The thumb of a left prosthetic hand swings 26 degrees to meet index and middle finger. Datum: thumb pivot, with the thumb's length as 0 degrees and angles positive toward its pad; mm.

- Pivot: 6 mm pin, in two flanged bushes of 8 mm outside with 3 mm bodies and 1 mm flanges 12 across. There are 19.2 mm between the faces beside it.
- A link drives it by a 4 mm pin, 14.7 from the pivot at 45 degrees. The pin's clip allows 8.8 mm of thumb there, centred across the width. Pull: up to 360 N.
- Both fingers are 9 mm wide, with an 8.9 mm gap centred on the thumb. Their pads meet it about 75 mm from the pivot, sloping 43 degrees to its length.
- Pinch: 60 N. Low mass matters.
- No mould can be paid for.
- 200 a year.

With no mould, the thumb is milled from both sides out of aluminium 6061-T6 and anodised.

Its width follows from the fingers: 17 mm spans their gap and faces 4 mm of each. With two bush flanges that also leaves 0.2 mm of play in the 19.2 mm room. The bore is 8 mm right through, reamed with a lead-in at both ends for the bushes. The tip is cut off at about 43 degrees, so it lies flat on the finger pads.

The link pulls on a horn only 8.8 mm thick, with 2 mm of metal round its reamed 4 mm hole.

To save mass, a pocket opens in the far face. It leaves walls of 1.5 mm and a floor of 1.6 mm, and stops 17.7 mm short of the rounded tip, which stays solid behind the pad. At 30 mm from the pivot the 60 N bends this channel with 2.7 N m, about 15 MPa. A 2.5 mm hole crosses the tip.

The model, in build123d:

```python
"""Left thumb."""

import math
from functools import cache
from build123d import *

PIVOT_BUSH = (6, 8, 4, 12, 1)
BUSH_D = PIVOT_BUSH[1]
BUSH_FLANGE_T = PIVOT_BUSH[4]
LEAD_IN = 0.3
END_PLAY = 0.1
THUMB_ANGLE = 65
NEAR_Y = -27
FAR_Y = 20
FINGER_W, HUB_R, EDGE_R = 9, 6.5, 1
THUMB_W = 17  # its pad faces 4 of the index and 4 of the middle finger
INDEX_Y = NEAR_Y + BUSH_FLANGE_T + END_PLAY + FINGER_W / 2
FINGER_PITCH = (FAR_Y - BUSH_FLANGE_T - END_PLAY - FINGER_W / 2 - INDEX_Y) / 2
THUMB = [(27, -3, 10), (54.5, -2.5, 12), (72.5, 2.5, 3), (78.5, -3, 2.5), (53, -11.5, 10), (22, -13, 12)]
THUMB_HEEL = 0.6  # the horn for the link leaves the thumb at this share of its first segment
TIP_HOLES, TIP_HOLE_D = {"Index": (95, -0.6), "Middle": (99, -0.6), "Ring": (89, 6.8), "Little": (73, 11.2), "Thumb": (72, -1.4)}, 2.5
POCKET_WALL, POCKET_FLOOR, POCKET_R, POCKET_FROM, POCKET_SHORT, THUMB_POCKET_SHORT = 1.5, 1.6, 2.2, 9, 17, 20  # lightening pocket in the far face
HUB_W = FINGER_PITCH - FINGER_W - END_PLAY  # thickness of the thumb's horn
THUMB_CRANK_R, THUMB_CRANK_ANGLE, EYE_R = 14.7, 110, 4
LINK_PIN_D = 4
DOWN = (Align.CENTER, Align.CENTER, Align.MAX)


def polar(r, angle, centre=(0, 0)):
    return centre[0] + r * math.cos(math.radians(angle)), centre[1] + r * math.sin(math.radians(angle))


def bearing(a, b):
    return math.degrees(math.atan2(b[1] - a[1], b[0] - a[0]))


def tangent(point, r, way, centre=(0, 0)):
    """Where a line from the point touches the circle; way = 1 on its left, seen from the centre."""
    return polar(r, bearing(centre, point) + way * math.degrees(math.acos(r / math.dist(centre, point))), centre)


THUMB_EYE = polar(THUMB_CRANK_R, THUMB_CRANK_ANGLE - THUMB_ANGLE)
CRANK_Y = INDEX_Y + FINGER_W / 2 + HUB_W / 2
THUMB_Y = INDEX_Y + FINGER_PITCH / 2
HORN_Y = CRANK_Y - THUMB_Y


def rounded(corners):
    """A face from corners (x, y, radius)."""
    with BuildSketch(mode=Mode.PRIVATE) as sketch:
        with BuildLine():
            Polyline([c[:2] for c in corners], close=True)
        make_face()
        for x, y, r in corners:
            if r:
                fillet(sketch.vertices().sort_by_distance((x, y, 0))[0], r)
    return sketch.sketch_local


@cache
def seat(d, depth):
    """The room of a reamed or bored hole with its lead-in, from z = 0 down."""
    with BuildPart(mode=Mode.PRIVATE) as hole:
        Cylinder(d / 2, depth, align=DOWN)
        Cone(d / 2, d / 2 + LEAD_IN, LEAD_IN, align=DOWN)
    return hole.part


def on_face(axis, level, way, spots):
    """Places on the face at that level which looks along way * axis; spots are the other two coordinates."""
    k = "xyz".index(axis)
    return [Plane(origin=(*s[:k], level, *s[k:]), z_dir=[way * (i == k) for i in range(3)]).location for s in spots]


def digit_corners(corners):
    return [(*tangent(corners[0][:2], HUB_R, 1), 0), *corners, (*tangent(corners[-1][:2], HUB_R, -1), 0)]


def digit_pocket(corners, short=POCKET_SHORT):
    """The lightening pocket inside a digit's outline; it ends short of the tip."""
    tip = max(c[0] for c in corners)
    with BuildSketch(mode=Mode.PRIVATE) as sketch:
        add(rounded([(x, y, 0) for x, y, _ in digit_corners(corners)]))
        offset(amount=-POCKET_WALL, kind=Kind.INTERSECTION)
        with Locations((POCKET_FROM, 0)):
            Rectangle(tip - short - POCKET_FROM, tip, align=(Align.MIN, Align.CENTER), mode=Mode.INTERSECT)
        fillet(sketch.vertices(), POCKET_R)
    return sketch.sketch_local


def digit_outline(corners):
    with BuildSketch(mode=Mode.PRIVATE) as sketch:
        add(rounded(digit_corners(corners)))
        Circle(HUB_R)
    return sketch.sketch_local


def thumb_outline():
    """The thumb with the horn that takes the link."""
    back = THUMB_CRANK_ANGLE - THUMB_ANGLE + math.degrees(math.acos((HUB_R - EYE_R) / THUMB_CRANK_R))
    front = tangent(THUMB[0][:2], HUB_R, 1)
    heel = [a + (b - a) * THUMB_HEEL for a, b in zip(front, THUMB[0])]
    horn = [(*polar(HUB_R, back), 0), (*polar(EYE_R, back, THUMB_EYE), 0), (*tangent(heel, EYE_R, 1, THUMB_EYE), 0), (*heel, EYE_R)]
    with BuildSketch(mode=Mode.PRIVATE) as sketch:
        add(rounded([*horn, *digit_corners(THUMB)[1:]]))
        Circle(HUB_R)
        with Locations(THUMB_EYE):
            Circle(EYE_R)
    return sketch.sketch_local


side = 1

with BuildPart() as thumb:
    extrude(digit_outline(THUMB), THUMB_W / 2, both=True)
    fillet(thumb.faces().filter_by(Plane.XY).edges(), EDGE_R)
    with BuildSketch(Plane.XY.offset(-HORN_Y)):
        add(thumb_outline())
        add(digit_outline(THUMB), mode=Mode.SUBTRACT)
    extrude(amount=HUB_W / 2, both=True)
    extrude(Plane.XY.offset(THUMB_W / 2 - POCKET_FLOOR) * digit_pocket(THUMB, THUMB_POCKET_SHORT), THUMB_W, dir=(0, 0, -1), mode=Mode.SUBTRACT)
    for way in (-1, 1):
        with Locations(*on_face("z", way * THUMB_W / 2, way, [(0, 0)])):
            add(seat(BUSH_D, THUMB_W / 2), mode=Mode.SUBTRACT)
    for d, spot in ((LINK_PIN_D, THUMB_EYE), (TIP_HOLE_D, TIP_HOLES["Thumb"])):
        with Locations(spot):
            Hole(d / 2)
    if side < 0:
        mirror(about=Plane.XY, mode=Mode.REPLACE)

result = thumb.part
```
